On the flat top of a servo motor's frame, four 4 mm power leads come up to a receptacle and need a closed room, IP67, in which each can lie in a 90 mm loop. Taking the receptacle's axis on the frame as zero, three leads leave a slot, 17 mm long and 32 mm across, centred 16.5 mm to the rear, and the earth lead is screwed down 32 mm to the front and 12 mm aside. The receptacle has a 57.2 mm square flange, 3.2 mm thick, with 4.5 mm holes 44.5 mm apart over M4 threads in the frame, 8 mm deep, and a 47.6 mm rear body that reaches 10 mm down with its solder cups; there is 50 mm of height under it and 32 mm of length to the rear, where the next housing stands 1.5 mm higher, for 3,000 motors a year.

A hollow box with tall screw bosses is a natural die casting, in A380 with 4 mm walls and roof. It is 60 mm wide and 35 mm high, which leaves about 25 mm under the solder cups for the loops.

The foot reaches 42 mm forward to cover the earth screw. Above the first 8 mm the front wall leans back to 30 mm, since only the flat lug needs that room.

Four long M4 screws pass through the receptacle's flange and the box into the frame, so one set clamps everything. Their bosses are tied to the walls and bevelled toward the receptacle.

A 0.8 mm rebate in the foot takes a 1 mm gasket. Ledges 1.5 mm wide along both sides seat on the frame, which limits the squeeze and, with the paint kept off there, earths the box. On the roof, a counterbore 1.15 mm deep holds a 1.5 mm O-ring under the flange.

The model, in FreeCAD:

```python
"""Power box."""

import math

import FreeCAD as App
import Part
from FreeCAD import Vector

STOCK = 0.5  # left on die castings for machining
DRAFT, CORE_DRAFT, CAST_FILLET = 1.5, 3, 1
CLEAR = {3: 3.4, 4: 4.5, 5: 5.5, 8: 9}  # clearance holes
GASKET_GAP = 0.8
LEDGE = 1.5
POWER = dict(x=175, square=57.2, t=3.2, holes=44.5, screw=4, d=50.8, h=25, rear_d=47.6, rear_l=6, ring=48)  # shell 32
RING_SEAT_DEEP = 1.15
RING_SEAT_OVER = 4.4
SHELL_PLAY = 0.6
BOX_H, BOX_HALF, BOX_NOSE, BOX_TOE = 35, 30, 42, 8
BOX_WALL = 4
BOX_ROOF = 4


def corners(x, y):
    return [(x, y), (-x, y), (-x, -y), (x, -y)]


def cores(d, places, z, length, taper):
    """Round cores that start at height z and narrow along their length, downward if it is negative."""
    height = abs(length)
    end = d / 2 - height * math.tan(math.radians(taper))
    direction = Vector(0, 0, math.copysign(1, length))
    return [Part.makeCone(d / 2, end, height, Vector(x, y, z), direction) for x, y in places]


def outline(points, z, radius):
    """A convex polygon at height z that faces up, with its corners rounded."""
    area = sum(a[0] * b[1] - b[0] * a[1] for a, b in zip(points, [*points[1:], points[0]]))
    points = [Vector(x, y, z) for x, y in (points if area > 0 else points[::-1])]
    arcs = []
    for before, corner, after in zip(points[-1:] + points[:-1], points, points[1:] + points[:1]):
        u = (before - corner).normalize()
        v = (after - corner).normalize()
        inward = (u + v).normalize()
        half = u.getAngle(v) / 2
        reach = radius / math.tan(half)
        arcs.append([corner + u * reach, corner + inward * (radius / math.sin(half) - radius), corner + v * reach])
    edges = []
    for arc, following in zip(arcs, arcs[1:] + arcs[:1]):
        edges.append(Part.Arc(*arc).toShape())
        edges.append(Part.LineSegment(arc[2], following[0]).toShape())
    return Part.Wire(edges)


def splined(wire):
    """The same wire with its arcs as splines: fillets run more safely over the lofted corners."""
    return Part.Wire([edge.toNurbs() if isinstance(edge.Curve, Part.Circle) else edge for edge in wire.OrderedEdges])


def inside_corners(part):
    """The sharp hollow edges of a casting."""
    hollow = []
    for edge in part.Edges:
        faces = part.ancestorsOfType(edge, Part.Face)
        middle = edge.valueAt((edge.FirstParameter + edge.LastParameter) / 2)
        a, b = [face.normalAt(*face.Surface.parameter(middle)) for face in (faces[0], faces[-1])]
        if a.getAngle(b) > math.radians(25) and part.isInside(middle + (a - b).normalize() * 0.05, 1e-6, False):
            hollow.append(edge)
    return hollow


def flange_holes(receptacle):
    return corners(receptacle["holes"] / 2, receptacle["holes"] / 2)


def receptacle_seat(receptacle):
    """Diameters of the opening for a receptacle and of the counterbore for its O-ring"""
    return receptacle["rear_d"] + SHELL_PLAY, receptacle["ring"] + RING_SEAT_OVER


BOX_CAST_HOLE = receptacle_seat(POWER)[0] - STOCK
BOX_BOSS = [(-5.5, -2.5), (-2.5, -5.5), (5.5, -5.5), (5.5, 6.5), (-5.5, 6.5)]  # about its screw, bevelled toward the receptacle
BOX_REBATE = BOX_HALF - LEDGE


def box_plan(nose, inset, z, radius):
    half = BOX_HALF - inset
    return outline([(inset - nose, -half), (half, -half), (half, half), (inset - nose, half)], z, radius)


def box_casting():
    foot, top, ceiling = -STOCK, BOX_H + STOCK, BOX_H - BOX_ROOF
    box = Part.makeLoft([box_plan(BOX_NOSE, 0, foot, 4), box_plan(BOX_NOSE, 0.2, BOX_TOE, 4), box_plan(BOX_HALF, 0.8, top, 4)], True, True)
    cavity = Part.makeLoft([box_plan(BOX_NOSE, BOX_WALL, foot, 2), box_plan(BOX_NOSE, BOX_WALL + 0.2, BOX_TOE - 1, 2), box_plan(BOX_HALF + 0.8, BOX_WALL + 0.9, ceiling, 2)], True, True)
    box = box.cut(cavity)
    boss_h = ceiling + 1 - foot
    for x, y in flange_holes(POWER):  # screw bosses, tied to the walls
        boss = [(x + u * math.copysign(1, x), y + v * math.copysign(1, y)) for u, v in BOX_BOSS]
        root = outline(boss, ceiling + 1, 2)
        end = root.makeOffset2D(-boss_h * math.tan(math.radians(DRAFT)), 2).Wires[0]
        end = end.translated(Vector(0, 0, -boss_h))
        box = box.fuse(Part.makeLoft([splined(root), splined(end)], True, True)).removeSplitter()
    box = box.cut(cores(6.6, flange_holes(POWER), top, -26, 1.8))
    box = box.cut(cores(CLEAR[4] - 0.3, flange_holes(POWER), foot, 8, CORE_DRAFT))
    box = box.cut(cores(BOX_CAST_HOLE, [(0, 0)], top, ceiling - top - 0.01, 4))
    box = box.Solids[0]
    return box.makeFillet(CAST_FILLET, inside_corners(box))


box = box_casting()
box = box.common(Part.makeBox(200, 200, BOX_H, Vector(-100, -100, 0)))
box = box.cut(Part.makeBox(2 * (BOX_NOSE + 1), 2 * BOX_REBATE, GASKET_GAP, Vector(-BOX_NOSE - 1, -BOX_REBATE, 0)))
box = box.cut([Part.makeCylinder(CLEAR[4] / 2, BOX_H, Vector(x, y, 0)) for x, y in flange_holes(POWER)])
opening, ring_seat = receptacle_seat(POWER)
box = box.cut(Part.makeCylinder(opening / 2, BOX_ROOF + 1.5, Vector(0, 0, BOX_H), Vector(0, 0, -1)))
box = box.cut(Part.makeCylinder(ring_seat / 2, RING_SEAT_DEEP, Vector(0, 0, BOX_H), Vector(0, 0, -1)))

result = box
Part.show(result)
```
